A toy car's body is made of two shells, and its right flank should glow along the joint between them. Design the band that fills the gap. Datum: middle of the body at the joint; right is -x, y to the rear, z up.

- The gap runs from y -52.2 to 48.2 and from z -3.1 to 3.1.
- The body's skin lies at x -26.2 at y -52, -41.2 at -30, -44.8 at -10, -38.0 at 22 and -25.5 at 48.
- The lower shell offers two pegs of 1.8 mm at (-36.0, -30) and (-32.8, 22). Each rises from a shoulder at z -1.5 to z 0.6.
- Two 3 mm lamps shine on it from inside, from about (-24, -25) and (-20, 17). By day they should hardly show.
- Children handle it; 200,000 are needed a year.

Smoked polycarbonate passes the lamps' light, hides them when they are off, and is tough enough for an outer face. It is moulded, since the band curves along its whole length.

The band is 100 mm long, 6 mm high and 1.5 mm thick. That leaves 0.1 mm above and below and 0.2 mm at each end. Its outer face is upright and follows the skin's outline at the joint, 0.2 mm further in.

Two ears, 1.5 mm thick, reach inward to the pegs and rest on their shoulders, with their tops at the joint plane. Their 2 mm holes drop over the pegs. Once the upper shell is on, the band is trapped between the two edges and needs no screw or glue.

The model, in build123d:

```python
"""Right light strip."""

import functools
import math
from bisect import bisect
from build123d import *

WALL = 1.5
PLAY = 0.2
BODY_ROWS = [(-64, 13.3, 14.6, 2, 13.5, 2), (-58, 19.8, 17.6, 2, 16.8, 2), (-50, 28.2, 20.8, 2, 19.2, 2.1), (-42, 34.7, 23.2, 2, 21, 2.2),
             (-31, 40.8, 25.3, 2, 22.8, 2.4), (-20, 44, 27, 2, 24.3, 2.7), (-10, 44.8, 28.3, 2.05, 25.5, 3.1), (2, 43.4, 29.6, 2.15, 26.2, 3.4),
             (13, 40.8, 30, 2.25, 26.2, 3.4), (24, 37.3, 29.3, 2.25, 25, 3.1), (34, 33, 27.3, 2.25, 23.3, 2.8), (45, 27.2, 23.6, 2.3, 20.6, 2.5),
             (55, 21.1, 18.8, 2.4, 17, 2.2), (64, 14.2, 13.4, 2.3, 13, 2)]
STRIP_Y, STRIP_HALF, STRIP_PEG_Y, STRIP_PEG_IN, STRIP_PEG_D = (-52, 48), 3, (-30, 22), 5.2, 1.8


def body_row(y):
    """The row at y, on a smooth curve through BODY_ROWS."""
    k = min(max(bisect([r[0] for r in BODY_ROWS], y) - 1, 0), len(BODY_ROWS) - 2)
    before, a, b, after = (BODY_ROWS[min(max(i, 0), len(BODY_ROWS) - 1)] for i in range(k - 1, k + 3))
    h, t = b[0] - a[0], (y - a[0]) / (b[0] - a[0])
    rate = lambda p, q, i: (q[i] - p[i]) / (q[0] - p[0])
    return [(1 + 2 * t) * (1 - t) ** 2 * a[i] + t * (1 - t) ** 2 * h * rate(before, b, i) + t * t * (3 - 2 * t) * b[i] + t * t * (t - 1) * h * rate(a, after, i) for i in range(1, 6)]


def body_size(y, side, inset=0.0):
    """Half width, height and fullness of the back (side 1) or the belly (-1), that far under the skin."""
    row, ahead, behind, k = body_row(y), body_row(y - 1), body_row(y + 1), 1 if side > 0 else 3
    return (*(row[i] - inset * math.hypot(1, (behind[i] - ahead[i]) / 2) for i in (0, k)), row[k + 1])


def strip_pegs():
    return [(hand * (body_size(y, 1)[0] - STRIP_PEG_IN), y) for hand in (1, -1) for y in STRIP_PEG_Y]


@functools.cache
def make_left_light_strip():
    ys = [STRIP_Y[0] + (STRIP_Y[1] - STRIP_Y[0]) * k / 12 for k in range(13)]
    outer, inner = ([(body_size(y, 1, inset)[0], y) for y in ys] for inset in (0.2, 0.2 + WALL))
    with BuildPart() as strip:
        with BuildSketch():
            with BuildLine():
                Spline(*outer)
                Spline(*inner)
                Line(outer[0], inner[0])
                Line(outer[-1], inner[-1])
            make_face()
        extrude(amount=STRIP_HALF, both=True)
        with BuildSketch(Plane.XY.offset(-WALL)):                   # ears for the belly's pegs
            for x, y in strip_pegs()[:2]:
                with Locations(Location((x, y), -math.degrees(math.atan((body_size(y + 1, 1)[0] - body_size(y - 1, 1)[0]) / 2)))):
                    Circle(2.4)
                    Rectangle(STRIP_PEG_IN - 1.4, 4.8, align=(Align.MIN, Align.CENTER))
                    Circle((STRIP_PEG_D + PLAY) / 2, mode=Mode.SUBTRACT)
        extrude(amount=WALL)
    return strip.part


@functools.cache
def make_right_light_strip():
    with BuildPart() as strip:
        add(mirror(make_left_light_strip(), Plane.YZ, mode=Mode.PRIVATE))
    return strip.part


result = make_right_light_strip()
```
